Below the lens of a CO2 laser cutter, a nozzle guides assist gas at 6 bar into the cut and lets the focused beam through. It also serves as the electrode of a capacitive height sensor, so it must conduct. It screws by hand into a ceramic holder with an M11 x 0.75 thread 7 mm deep and a flat face 32 mm across. The sensor's wire, 2 mm thick, comes to the nozzle's side just below that face. The light is at most 20 mm wide at the lens, has a focal length of 63.5 mm and comes to its focus about 14 mm below that face. The tip should end 1 to 2 mm above the focus. Sparks and reflected light strike it from below. 300 a year are fitted to new machines.

Copper conducts for the sensor, carries heat away from the tip and reflects stray CO2 light. The part is turned, threaded and drilled from bar.

The nozzle is 12 mm long below its stem and hangs under a 0.5 mm ring tag, so the tip ends 12.5 mm below the holder's face, which leaves the focus about 1.4 mm beneath it. The orifice is 2 mm wide and 3 mm long. At its upper end the widest light cone measures 20 x 4.4 / 63.5 = 1.4 mm, so it passes without touching. Above that a short taper opens to a 7 mm bore; at the top of the nozzle the cone is 6 mm wide.

Outside, a 28 mm rim, 3 mm high, gives fingers a grip and clamps the tag against the ceramic. From there a cone runs down to 4 mm, so that the sheet near the beam weighs most in the sensor's reading. The sensor still sees more than that: reckoned as flat plates at a gap of 2 mm, the tip's flat ring gives only about an eighth of the response to height and the cone the rest, so the reading errs near the edge of a sheet. The threaded stem is 5.5 mm long, with a 9.6 mm relief next to the rim so that the rim seats fully.

The tag joins the sensor's wire to the nozzle; with the rim straight on the ceramic nothing would, and the sensor would read nothing. It is asked of the wire's designer: a copper ring 0.5 mm thick and 20 mm across with an 11.5 mm hole, its crimp beside the rim, where the wire arrives. A ring makes contact wherever the thread comes tight. It lowers the tip from 1.9 to 1.4 mm above the focus, which is still within 1 to 2 mm, and the stem still reaches 5 mm into the holder.

The part in build123d (millimetres):

```python
"""Nozzle."""

from build123d import *

NOZZLE_D, NOZZLE_H, NOZZLE_RIM, NOZZLE_STEM, NOZZLE_TIP, NOZZLE_BORE, ORIFICE = 28, 12, 3, 5.5, 4, 7, 2


def spot(axis, along, u=0, v=0):
    """A point from its coordinate on the named axis and its two others, in x, y, z order."""
    return Vector({"x": (along, u, v), "y": (u, along, v), "z": (u, v, along)}[axis])


def rod(d, axis, start, end, at=((0, 0),), mode=Mode.ADD, end_d=None):
    """Cylinders, or cones that end at end_d, along an axis."""
    standing = (Align.CENTER, Align.CENTER, Align.MIN)
    with Locations(*[Plane(spot(axis, start, u, v), z_dir=spot(axis, end - start)).location for u, v in at]):
        if end_d is None:
            Cylinder(d / 2, abs(end - start), align=standing, mode=mode)
        else:
            Cone(d / 2, end_d / 2, abs(end - start), align=standing, mode=mode)


def holes(d, axis, start, end, at=((0, 0),), end_d=None):
    rod(d, axis, start, end, at, Mode.SUBTRACT, end_d)


with BuildPart() as nozzle:
    rod(11, "z", 1.5, NOZZLE_STEM)  # M11 x 0.75
    rod(9.6, "z", 0, 1.5)
    rod(NOZZLE_D, "z", -NOZZLE_RIM, 0)  # clamps the wire's 0.5 ring tag against the holder
    rod(NOZZLE_D, "z", -NOZZLE_RIM, -NOZZLE_H, end_d=NOZZLE_TIP)
    holes(NOZZLE_BORE, "z", 4.5 - NOZZLE_H, NOZZLE_STEM)
    holes(NOZZLE_BORE, "z", 4.5 - NOZZLE_H, 3 - NOZZLE_H, end_d=ORIFICE)
    holes(ORIFICE, "z", -NOZZLE_H, 0)

result = nozzle.part
```
